Each end of a slim drive shaft needs a part that passes its torque to the next shaft: 0.9 N m in normal work, up to 4 N m in a jam, at 750 rpm. The drive shaft is hexagonal, 4.0 mm across flats. The other shaft ends in a hexagon of 3.97 mm, 5.5 mm long. Inside the joint the two ends face each other 0.5 mm apart. One of them must slide out by hand when the tool is taken apart, and find its way back in unseen. The narrowest bore round the joint is 9 mm, and a 5.5 mm land in one housing has to stop this part from passing. With two in each tool, 400 are needed a year.

Two hexagons end to end need only a sleeve with a hexagonal hole right through. It is turned and drilled from 42CrMo4, then broached in one pass, which keeps both halves in line.

The hole is 4.02 mm across flats: close enough for little backlash, loose enough to slide by hand. Each of the six flats is pressed near a corner, about 0.8 mm from its middle, so at 4 N m it takes roughly 4,000 / (6 × 0.8) = 830 N. That is why it is alloy steel and not aluminium.

It is 11 mm long, so one shaft end goes in 5.5 mm and the other 5 mm, with the gap between. Retaining compound on the 5.5 mm end keeps the sleeve from creeping along the shafts, while the hexagon carries the torque; the 5 mm end gets none, and slides. The outside is 8 mm, which leaves 1.7 mm of wall over the hexagon's corners, runs 0.5 mm clear in the 9 mm bore, and is too big for the 5.5 mm land. A 0.4 mm lead-in at both mouths helps the shaft find the hole. Both ends are alike, so it can't be fitted the wrong way round. It is blackened against rust.

The model, in CadQuery:

```python
"""Coupling."""

import math

import cadquery as cq

PUSH = 0.02
HEX_AF = 4
HEX_L = 5.5
HEX_SOCKET = HEX_AF + PUSH
COUPLING_D, COUPLING_L = 8, 2 * HEX_L


def hexagon(across_flats, z):
    across_corners = across_flats / math.cos(math.pi / 6)
    return cq.Workplane("XY", origin=(0, 0, z)).polygon(6, across_corners)


coupling = (
    cq.Workplane("XY")
    .circle(COUPLING_D / 2)
    .circle(HEX_AF / 2)
    .extrude(COUPLING_L)
    .faces("<Z or >Z")
    .edges(cq.selectors.RadiusNthSelector(1))
    .chamfer(0.5)
    .faces("<Z or >Z")
    .edges(cq.selectors.RadiusNthSelector(0))
    .chamfer(0.4)
    .cut(hexagon(HEX_SOCKET, 0).extrude(COUPLING_L))
)

result = coupling
```
